One of two upright sides that carry tank, electronics and covers of a cleaning robot, this part stands on the chassis, 169 mm above the floor, on M5 screws 217 mm left of the centreline; places are y,z in mm, rearward of the drive axle and above the floor, and those screws are at y −150, −55 and 40. Against its inner face, 203 mm out, M4 screws hold a tank shelf (−60/40,399), a bulkhead (−175/−118,387) and a motor drive (−178/−110,468/592), and outside a crown plate (−165/−80/0,613); it also takes a 22 mm charging socket (−126,251) and rubber grommets for 15 mm holes (20,215; −50,440) that locate the side cover. It bears 200 N of weight, 370 N of pull when the robot is carried, and half of a 100 N sideways push at the crown, beside a tank 197 mm out; 4,000 a year.

Weight and lifting are no problem for a sheet this wide; a sideways push asks more. Shelf and crown plate tie both sides into a portal, so the lowest 215 mm bend most: 50 N × 215/2 = 5.4 N m at the foot. The bend line there is 221 mm long, and 2 mm sheet sees 5,400/(221 × 4/6) = 37 MPa.

So one S235 sheet, 2 mm thick and 245 mm wide, does the job, with a single bend for the foot. The foot points outward, because the tank fills the inside. The sheet is laser-cut and bent, and an e-coat protects the steel.

Shelf and bulkhead bring their own threads, so they get plain clearance holes. The crown plate lies outside and is screwed inward. Two millimetres are too thin to tap for that, so three clinch nuts are pressed in there. Two rounded windows, 70 mm wide, open the sheet above and below the shelf.

The model, in CadQuery:

```python
"""Left frame."""

import cadquery as cq

WALL = 3
SONAR_Z = 251
DECK_Z = 172
CHASSIS_Z = DECK_Z - WALL
SHEET = 2
NUT_4 = 5.4  # hole of a self-clinching nut
FRAME_X = 205
FRAME_Y = (-190, 55)
CROWN_Z = 630
FRAME_FEET = [(217, y) for y in (-150, -55, 40)]
SHELF_BOLTS, BULKHEAD_BOLTS, CROWN_BOLTS = [(-60, 399), (40, 399)], [(-175, 387), (-118, 387)], [(-165, 613), (-80, 613), (0, 613)]
PANEL_PEGS = [(20, 215), (-50, 440)]
PEG_GROMMET = 15
DRIVE_AT, DRIVE_HOLES = (-144, 530), [(y, z) for y in (-34, 34) for z in (-62, 62)]
SWITCH_AT = (-126, SONAR_Z)


def shifted(spots, by):
    return [(u + by[0], v + by[1]) for u, v in spots]


inner = FRAME_X - SHEET
front, rear = FRAME_Y
top = CROWN_Z - 5
face = cq.Workplane("YZ", origin=(inner, 0, 0))

# bent sheet, with an inside radius of SHEET
frame = (
    cq.Workplane("XZ", origin=(0, rear, 0))
    .moveTo(FRAME_X + 21, CHASSIS_Z)
    .lineTo(inner + 2 * SHEET, CHASSIS_Z)
    .tangentArcPoint((inner, CHASSIS_Z + 2 * SHEET), relative=False)
    .lineTo(inner, top)
    .lineTo(FRAME_X, top)
    .lineTo(FRAME_X, CHASSIS_Z + 2 * SHEET)
    .tangentArcPoint((FRAME_X + SHEET, CHASSIS_Z + SHEET), relative=False)
    .lineTo(FRAME_X + 21, CHASSIS_Z + SHEET)
    .close()
    .extrude(rear - front)
)

# front end of the foot cut away, corners rounded
notch = cq.Workplane("XY").box(40, 34, 15, centered=False).translate((inner - 5, -166 - 34, CHASSIS_Z + 5 - 15))
frame = frame.cut(notch)
frame = frame.edges("|X").edges("<Y").edges("<Z").fillet(3)
frame = frame.edges("|X and >Z").fillet(5)

for z0, z1 in ((485, 565), (215, 350)):
    window = face.center(-55, (z0 + z1) / 2).rect(70, z1 - z0).extrude(SHEET).edges("|X").fillet(12)
    frame = frame.cut(window)

for d, spots in [
    (4.5, SHELF_BOLTS + BULKHEAD_BOLTS + shifted(DRIVE_HOLES, DRIVE_AT)),
    (NUT_4, CROWN_BOLTS),
    (PEG_GROMMET, PANEL_PEGS),
    (22.3, [SWITCH_AT]),
]:
    frame = frame.cut(face.pushPoints(spots).circle(d / 2).extrude(SHEET))

feet = cq.Workplane("XY", origin=(0, 0, CHASSIS_Z)).pushPoints(FRAME_FEET).circle(5.5 / 2).extrude(SHEET)
result = frame.cut(feet)
```
